Design the anticlockwise propeller, seen from above, of a toy quadcopter that children will fly into furniture. It should lift 58 g at 6,200 rpm for about 5.5 mN·m. Its driver is a 4.6 mm round with two flats 3.6 mm apart, which rises from a shoulder at z −5.1, counted from blade height, to its end at z 2, tapering slightly; a 1.7 × 5 mm screw with a 3.2 mm head enters that end from above, and a decorative cap with a 6.11 mm bore, 2.9 mm deep, presses on over the screw. A guard's bumper stands 81 mm from the axis at blade height; its spars reach up to z −12 under the blades, but climb to the bumper from a radius of 69.5 mm and pass blade height at about 75 mm. The motor's housing, beside the driver, rises to z −6.4 out to a radius of about 17 mm. A clockwise propeller fits the same driver, so the user must be able to tell them apart; two pips on the body mark the hinges of this one's arms. The yearly need, spares included, is 400,000.

Blades that hit furniture should bend and spring back, so the propeller is moulded in polypropylene, in one piece.

Two blades reach a radius of 67.5 mm, 13.5 mm inside the bumper and just under 8 mm inside the spars where these climb past blade height. Seen from above, the chord is widest, about 18 mm, near a radius of 20 mm and falls below 10 mm toward the tip. The blade angle falls from 22° to 13° over the same stretch, because the outer blade moves faster. Edges stay 0.75 mm thick along the axis, which is about 0.65 mm square to the blade where it is steepest, so that the melt fills them.

The hub's socket follows the driver's flats with 0.06 mm a side, so torque goes through the flats and not the screw. A 1 mm web across the hub rests on the driver's end, and the screw clamps it there. Above it a 6.2 mm collar surrounds the screw's head and grips the cap by 0.09 mm.

Two pips on each blade match those at the arm's hinge.

The part in CadQuery (millimetres):

```python
"""Propeller B. Turns anticlockwise, seen from above."""

import math
import cadquery as cq

WALL = 1
CLEAR = 1.9
MARK_D, MARK_H, MARK_PITCH, MARK_R = 1, 0.3, 2.2, 14
KEY_D = 4.6
KEY_FLATS = 3.6
KEY_PLAY = 0.06
BLADE = [(2.5, 3.3, 3.4, 19, 1.7), (5, 4.2, 4.7, 21.5, 1.6), (8, 5.2, 6.6, 23, 1.5),
         (11, 5.9, 8.3, 23, 1.4), (14, 6.6, 10, 22.5, 1.3), (17, 7.2, 11.1, 22, 1.2),
         (20, 7.6, 10.8, 22, 1.2), (24, 8, 10.1, 21.5, 1.1), (29, 8.2, 9.2, 20.5, 1.1), (35, 8.1, 8.2, 19, 1), (41, 7.8, 7.2, 17.5, 1), (47, 7.5, 6.2, 16.3, 1),
         (53, 7, 5.2, 15.2, 0.9), (58, 6.6, 4.3, 14.3, 0.9), (62, 6.2, 3.6, 13.6, 0.9),
         (64.5, 6, 3.1, 13.2, 0.9), (66.3, 5.4, 2.3, 13, 0.85), (67.5, 3.8, 0.6, 13, 0.8)]
CAMBER, BLADE_EDGE = 0.04, 0.75  # edges thick enough to fill
HUB_D, HUB_BOTTOM, HUB_TOP, HUB_PLATE, COLLAR_D, COLLAR_H = 9.6, -5, 3, 1, 6.2, 2.6


def lean(length, angle):
    return abs(length) * math.tan(math.radians(angle))


def turned(profile):
    """A solid of revolution about z from its (radius, z) corners."""
    return cq.Workplane("XZ").polyline(profile).close().revolve(360, (0, 0), (0, 1))


def hand_marks(count):
    """The pips that tell which propeller goes on which arm, in a row along x; they stand out of a face at z = 0."""
    root, draft = -0.6, 15
    return (cq.Workplane("XY").workplane(offset=root)
            .rarray(MARK_PITCH, 1, count, 1)
            .circle(MARK_D / 2 + lean(MARK_H - root, draft))
            .extrude(MARK_H - root, taper=draft))


def key_section(plane, play):
    r, y = KEY_D / 2 + play, KEY_FLATS / 2 + play
    x = math.sqrt(r**2 - y**2)
    return (plane.moveTo(-x, -y).lineTo(x, -y).threePointArc((r, 0), (x, y))
            .lineTo(-x, y).threePointArc((-r, 0), (-x, -y)).close())


def camber_line(row, share):
    """The point at that share of the chord behind the leading edge, on the blade along +x of the propeller that turns anticlockwise."""
    radius, lead, trail, angle, _ = row
    y = lead - share * (lead + trail)
    return cq.Vector(radius, y, lean(1, angle) * y + CAMBER * (lead + trail) * 4 * share * (1 - share))


def blade_section(row):
    shares = (0, 0.15, 0.35, 0.65, 1)
    depth = [cq.Vector(0, 0, (BLADE_EDGE + (row[4] - BLADE_EDGE) * full) / 2) for full in (0, 0.8, 1, 0.7, 0)]
    upper, lower = ([camber_line(row, share) + d * side for share, d in zip(shares, depth)] for side in (1, -1))
    return cq.Wire.assembleEdges([
        cq.Edge.makeSpline(upper, parameters=list(shares)),
        cq.Edge.makeLine(upper[-1], lower[-1]),
        cq.Edge.makeSpline(lower[::-1], parameters=[1 - s for s in shares[::-1]]),
        cq.Edge.makeLine(lower[0], upper[0]),
    ])


pips = 2

radius, collar = HUB_D / 2, HUB_TOP + COLLAR_H
row = min(BLADE, key=lambda section: abs(section[0] - MARK_R))
mark = camber_line(row, 0.4) + cq.Vector(0, 0, row[4] / 2)

propeller = turned([(0, HUB_BOTTOM), (radius - 0.08, HUB_BOTTOM), (radius, 0), (radius - 0.06, HUB_TOP - 0.4),
                    (radius - 0.4, HUB_TOP), (COLLAR_D / 2, HUB_TOP), (COLLAR_D / 2, collar - 0.3),
                    (COLLAR_D / 2 - 0.3, collar), (COLLAR_D / 2 - WALL, collar), (COLLAR_D / 2 - WALL, HUB_TOP), (0, HUB_TOP)])

blade = cq.Workplane(obj=cq.Solid.makeLoft([blade_section(section) for section in BLADE]))
marks = hand_marks(pips).rotate((0, 0, 0), (1, 0, 0), row[3] / 2).translate(mark)
for angle in (0, 180):
    propeller = propeller.union(blade.rotate((0, 0, 0), (0, 0, 1), angle))
    propeller = propeller.union(marks.rotate((0, 0, 0), (0, 0, 1), angle))

# keyed on the driver's flats
key = key_section(cq.Workplane("XY").workplane(offset=HUB_BOTTOM), KEY_PLAY).extrude(
    HUB_TOP - HUB_PLATE - HUB_BOTTOM, taper=0.55)
propeller = propeller.cut(key).cut(cq.Workplane("XY").circle(CLEAR / 2).extrude(collar))

result = propeller
```
